Two plain wheels trail behind a small toy car and carry most of its weight.
- Axle end: a cross of two wooden strips, each 3 mm thick and 8 mm wide, 6 mm long beyond a 10 mm wide shoulder. The wheel turns with the axle.
- The body reaches 8.1 mm below the axle's centre and needs at least 8 mm of air under it.
- Load: 20 N on each wheel when a child leans on the car.
- It should look like a spoked wheel.
- Hard classroom floors, dry.
- Assembly by children, by hand, with wood glue.
- Yearly need: 4,000.

The body's clearance sets the radius at 16.1 mm or more. I make the wheel 37 mm across, which leaves 10.4 mm of air.

It is laser-cut from 3 mm MDF, like a coin with a cross in the middle. The two slots are 7.9 by 2.95 mm, slightly under the 8 by 3 mm strips, so the wheel presses on and stays square against the shoulder while the glue dries. The cross also keys it to the axle in both directions, so the glue isn't left to carry the turning alone. About 3 mm of axle stands out beyond the wheel.

Seven triangular openings make the spokes. They start 5.8 mm from the centre, which leaves at least 1.6 mm of wood round the slots, and stop at 12 mm, which leaves a solid rim of about 6 mm to take the 20 N from the floor.

The model, in CadQuery:

```python
"""Rear wheel."""

import cadquery as cq

SHEET = 3
GRIP = 0.1  # interference across the width of an axle strip
LIGHT_GRIP = 0.05  # interference across the thickness of an axle strip
SLOT = SHEET - LIGHT_GRIP  # set SHEET to each batch's measured thickness
AXLE_SEAT_W = 8
REAR_D = 37
SPOKES, SPOKE_IN_R, SPOKE_OUT_R, SPOKE_GAP_W = 7, 5.8, 12, 5.2

wheel = cq.Workplane("XY").circle(REAR_D / 2).extrude(SHEET)

gap = (
    cq.Workplane("XY")
    .polyline([(SPOKE_IN_R, 0), (SPOKE_OUT_R, -SPOKE_GAP_W / 2), (SPOKE_OUT_R, SPOKE_GAP_W / 2)])
    .close()
    .extrude(SHEET)
)
for i in range(SPOKES):
    wheel = wheel.cut(gap.rotate((0, 0, 0), (0, 0, 1), 90 + i * 360 / SPOKES))

wheel = (
    wheel
    .cut(cq.Workplane("XY").rect(AXLE_SEAT_W - GRIP, SLOT).extrude(SHEET))
    .cut(cq.Workplane("XY").rect(SLOT, AXLE_SEAT_W - GRIP).extrude(SHEET))
)

result = wheel
```
